At the end of an air cylinder's outward stroke, this soft ring stops a 39.5 mm piston that arrives with 0.52 J and is then pressed on by 880 N. It sits in a metal seat 33 mm in diameter and 2.5 mm deep, with an undercut of 34.4 mm diameter over the 1.3 mm next to the seat's floor; a 14 mm rod passes through the middle, and air enters through a 26 mm recess in the floor. The piston must meet the ring 4 mm above that floor, 1.5 mm before it would strike metal, and air must still spread across the piston's face when it rests there. The ring meets grease and reaches 60 °C, and 6,000 are made a year.

The ring has to absorb a blow, stay in its seat without glue and leave air a way out. TPU is tough and elastic enough for all three, and injection moulding forms the ring in one shot.

It is 4 mm long, so 1.5 mm stands proud as working travel. The 26 mm bore matches the air recess and leaves the rod well clear. The outside is 32.9 mm, 0.1 mm under the seat.

A bead 34.3 mm across and 1.2 mm long at the back snaps into the undercut. The mould parts at the bead's shoulder.

Four notches, 4 mm wide and 0.7 mm deep, cross the face and carry air to the piston's rim. They leave about 264 mm² of contact, so 880 N presses with 3.3 MPa. How far the ring gives under impact needs a test.

The model, in OpenSCAD:

```openscad
// Bumper A.

$fn = 96;

FRONT_RECESS_D = 26;
BUMPER_A_D = 33;
BUMPER_A_L = 4;
BUMPER_A_UNDERCUT_D = 34.4;
BUMPER_A_BEAD_L = 1.3;
BUMPER_PLAY = 0.1;
NOTCHES = 4;  // the notches let air under a piston at rest
NOTCH_W = 4;
NOTCH_DEPTH = 0.7;

eps = 0.01;

// Half section of a plain ring or groove.
module groove(inner_d, outer_d, z, width) {
    translate([inner_d / 2, z])
        square([(outer_d - inner_d) / 2, width]);
}

module air_notches(d, z) {
    for (i = [0 : NOTCHES - 1])
        rotate([0, 0, i * 360 / NOTCHES])
            translate([d / 4, -NOTCH_W / 2, z - NOTCH_DEPTH])
                cube([d / 2, NOTCH_W, NOTCH_DEPTH + eps]);
}

inner_d = FRONT_RECESS_D;
seat_d = BUMPER_A_D;
length = BUMPER_A_L;
undercut_d = BUMPER_A_UNDERCUT_D;
bead_l = BUMPER_A_BEAD_L;

difference() {
    rotate_extrude() {
        groove(inner_d, seat_d - BUMPER_PLAY, 0, length);
        groove(inner_d, undercut_d - BUMPER_PLAY, 0, bead_l - BUMPER_PLAY);
    }
    air_notches(seat_d, length);
}
```
